Rear housing of a servo motor. Heights run forward from its rear face; x is sideways, and the back is a flat 19.6 from the axis.

- Front housing at 35.5: Ø36 H6 register, 2.3 deep; M3 threads on a 46 mm circle at 45° and 225°. The motor's M4 screws pass at 135° and 315°. The potted stator, Ø33.8, reaches back into the barrel as far as 31.6.
- Brake, Ø33 × 19.2, from 6; three M2.5 screws from the front on a 28.4 circle, from 30°.
- Bearing Ø16 from 2 to 7, with a 0.9 wave washer behind.
- Resolver: Ø12.5 spigot, 1 high; M2.5 screws on the 28.4 circle at 60° and 240°.
- Cap: M2.5 screws at x ±15, Ø4.8 pegs entering 1 mm.
- Back: Ø5.5 lead holes at x 0, heights 17.5 and 26.6; M2.5 earth screw at −5.7, 26.2; M2 screws at −8.3 and 6, height 7.8, and at ±8.3, height 33.2.

The front register centres a directly driven gear. 5,000 a year.

So many seats and holes in one thin shell call for a casting: A380, die-cast with 0.5° of draft, turned at both ends, milled flat on the back and drilled. It stays bare, so the earth terminal touches metal.

The barrel is Ø34 and narrows to Ø33.05 over the last 2 mm above the floor. The brake thus drops in freely and is centred only at its foot. The floor is 6 thick, which gives the M2.5 screws their threads from both sides. The bearing's bore stops 1.1 above the rear face and supports the wave washer.

A Ø36 spigot, 2 high, fits the front housing with 0 to 0.032 of play. Its wall is only 1 mm, so it centres and carries little else. Two ears, 6 thick, take the M3 screws. All four corners are fluted for screws and tools. At the back, 2.6 mm of wall remains at the thinnest line beside the barrel.

The part in CadQuery (millimetres):

```python
"""Brake housing. z = 0 is its rear face; the constants' places along z count from 19 mm behind it."""

import math
import cadquery as cq

GEAR_FIT = 0.01  # off the spigot's diameter, for a close fit in the front housing
DRAFT = 0.5  # of castings and cores
CLEAR = {2: 2.4, 2.5: 2.9, 3: 3.4, 4: 4.5}
REAR_Z = 19  # underside of the brake housing
SEAM_Z = 54.5  # joint between the motor's housings
FRAME_W, FRAME_CORNER = 40, 1.5
FRAME_PCD, FLUTE_R = 46, 3.8
MOUNT_ANGLES, MOUNT_EDGE = (135, 315), 2.5  # flutes of the motor's two M4 screws
TIE_ANGLES, TIE_EDGE = (45, 225), 1.2  # flutes of the two screws that join the housings
EAR_H, RIB_STEP, ROUND_D = 6, 2, 39
REGISTER_D, REGISTER_H = 36, 2
BARREL_D, FLOOR_Z, BRAKE_SEAT_D, BRAKE_SEAT_H = 34, 25, 33.05, 2  # room for the brake, and its pilot
PAD_Y = 19.6  # the flat back, from the axis
FLOOR_PCD, BRAKE_ANGLES, RESOLVER_ANGLES = 28.4, (30, 150, 270), (60, 240)
WIRE_HOLE_D, PHASE_Z, BRAKE_LEAD_Z = 5.5, 45.6, 36.5  # the leads' ways through the back
EARTH_AT = (-5.7, 45.2)
BACK_HOLE_H, POWER_HOLE_H = 6, 7  # how far from the back its holes have broken through
REAR_BEARING, REAR_BEARING_Z = (5, 16, 5), 21  # 625
WAVE_WASHER = (12.8, 15.6, 0.2, 0.9)  # bore, outside, sheet, working height
RESOLVER_PILOT = 12.5
CAP_PITCH = 30
WELL_D = 5
PEG_H = 1
POWER_SCREWS = ((-8.3, 26.8), (6, 26.8), (8.3, 52.2), (-8.3, 52.2))


def polar(d, angle):
    return d / 2 * math.cos(math.radians(angle)), d / 2 * math.sin(math.radians(angle))


def spots(d, angles):
    return [polar(d, a) for a in angles]


def lean(depth, angle=DRAFT):
    return depth * math.tan(math.radians(angle))


def frame_outline(z, mount_flutes, tie_flutes):
    """The motor's section at height z; it narrows toward the rear by the draft."""
    grow = lean(z - SEAM_Z)
    half, flute = FRAME_W / 2 + grow, FLUTE_R - grow
    centre = polar(FRAME_PCD, 45)[0]
    wall = centre - flute
    edges = {}
    if mount_flutes:
        edges.update({a: MOUNT_EDGE + grow for a in MOUNT_ANGLES})
    if tie_flutes:
        edges.update({a: TIE_EDGE + grow for a in TIE_ANGLES})

    # start and end of each arc, counterclockwise; straight lines join them
    arcs = []
    for turn, angle in enumerate((45, 135, 225, 315)):
        if angle in edges:
            r = edges[angle]
            corner = [
                ((half, wall - r), (half - r, wall)),
                ((centre, wall), (wall, centre)),
                ((wall, half - r), (wall - r, half)),
            ]
        else:
            r = FRAME_CORNER + grow
            corner = [((half, half - r), (half - r, half))]
        for _ in range(turn):
            corner = [tuple((-y, x) for x, y in arc) for arc in corner]
        arcs += corner

    outline = cq.Workplane("XY", origin=(0, 0, z - REAR_Z)).moveTo(*arcs[-1][1])
    for start, end in arcs:
        outline = outline.lineTo(*start).tangentArcPoint(end, relative=False)
    return outline.close().val()


def frame_length(top, bottom, mount_flutes, tie_flutes):
    sections = [frame_outline(z, mount_flutes, tie_flutes) for z in (bottom, top)]
    return cq.Workplane(obj=cq.Solid.makeLoft(sections, True))


def brake_housing_skin():
    """The outside as cast; z = 0 is the cap's gasket face."""
    skin = frame_length(SEAM_Z, SEAM_Z - EAR_H, True, False).union(
        frame_length(SEAM_Z - EAR_H, REAR_Z, True, True), clean=False
    )
    # opposite the back, the rearmost 2 mm are round
    round_part = cq.Solid.makeCone(
        ROUND_D / 2 - lean(2 * RIB_STEP, 1), ROUND_D / 2, 2 * RIB_STEP, pnt=cq.Vector(0, 0, -RIB_STEP)
    )
    step = (
        cq.Workplane("XY", origin=(0, -FRAME_W / 2, 0))
        .box(28, 12.4, 2 * RIB_STEP)
        .cut(cq.Workplane(obj=round_part))
    )
    return skin.cut(step, clean=False)


def on_back(x, z):
    """A place on the motor's back, in the coordinates of its workplane."""
    return x, REAR_Z - z


seam, floor, spigot = SEAM_Z - REAR_Z, FLOOR_Z - REAR_Z, REGISTER_D - GEAR_FIT
seat = REAR_BEARING_Z - WAVE_WASHER[3] - REAR_Z

pad = cq.Workplane("XY", origin=(0, PAD_Y + 1, 0)).box(FRAME_W + 2, 2, 2 * FRAME_W)
register = (
    cq.Workplane("XY", origin=(0, 0, floor))
    .circle(spigot / 2)
    .extrude(seam + REGISTER_H - floor)
)
barrel = (
    cq.Workplane("XZ")
    .polyline([
        (0, floor),
        (BRAKE_SEAT_D / 2, floor),
        (BRAKE_SEAT_D / 2, floor + BRAKE_SEAT_H),
        (BARREL_D / 2, floor + BRAKE_SEAT_H + 1),
        (BARREL_D / 2, seam + REGISTER_H),
        (0, seam + REGISTER_H),
    ])
    .close()
    .revolve(360, (0, 0, 0), (0, 1, 0))
)
housing = (
    brake_housing_skin()
    .cut(pad, clean=False)
    .union(register, clean=False)
    .cut(barrel, clean=False)
)

# the bearing's seat and the resolver's pilot
housing = (
    housing.copyWorkplane(cq.Workplane("XY", origin=(0, 0, floor)))
    .pushPoints([(0, 0)])
    .hole(REAR_BEARING[1], floor - seat, clean=False)
    .pushPoints([(0, 0)])
    .hole(RESOLVER_PILOT, clean=False)
)

# the spigot's two rims and the bearing's
housing = (
    housing.edges("%CIRCLE")
    .filter(
        lambda e: abs(e.Center().z - seam - REGISTER_H) < 0.005
        or (abs(e.radius() - REAR_BEARING[1] / 2) < 0.005 and abs(e.Center().z - floor) < 0.005)
    )
    .chamfer(0.3)
)

housing = (
    housing.copyWorkplane(cq.Workplane("XY", origin=(0, 0, seam)))
    .pushPoints(spots(FRAME_PCD, TIE_ANGLES))
    .hole(CLEAR[3], EAR_H, clean=False)
)
housing = (
    housing.copyWorkplane(cq.Workplane("XY", origin=(0, 0, floor)))
    .pushPoints(spots(FLOOR_PCD, BRAKE_ANGLES + RESOLVER_ANGLES))
    .hole(2.5, floor, clean=False)  # M2.5
    .rarray(CAP_PITCH, 1, 2, 1)
    .hole(2.5, floor, clean=False)  # M2.5
)
housing = (
    housing.copyWorkplane(cq.Workplane("XY", origin=(0, 0, PEG_H)))
    .rarray(CAP_PITCH, 1, 2, 1)
    .hole(WELL_D, PEG_H, clean=False)
)
housing = (
    housing.copyWorkplane(cq.Workplane(cq.Plane(origin=(0, PAD_Y, 0), xDir=(1, 0, 0), normal=(0, 1, 0))))
    .pushPoints([on_back(0, z) for z in (PHASE_Z, BRAKE_LEAD_Z)])
    .hole(WIRE_HOLE_D, BACK_HOLE_H, clean=False)
    .pushPoints([on_back(*EARTH_AT)])
    .hole(2.5, BACK_HOLE_H, clean=False)  # M2.5
    .pushPoints([on_back(x, z) for x, z in POWER_SCREWS])
    .hole(2, POWER_HOLE_H, clean=False)  # M2
)

result = housing
```
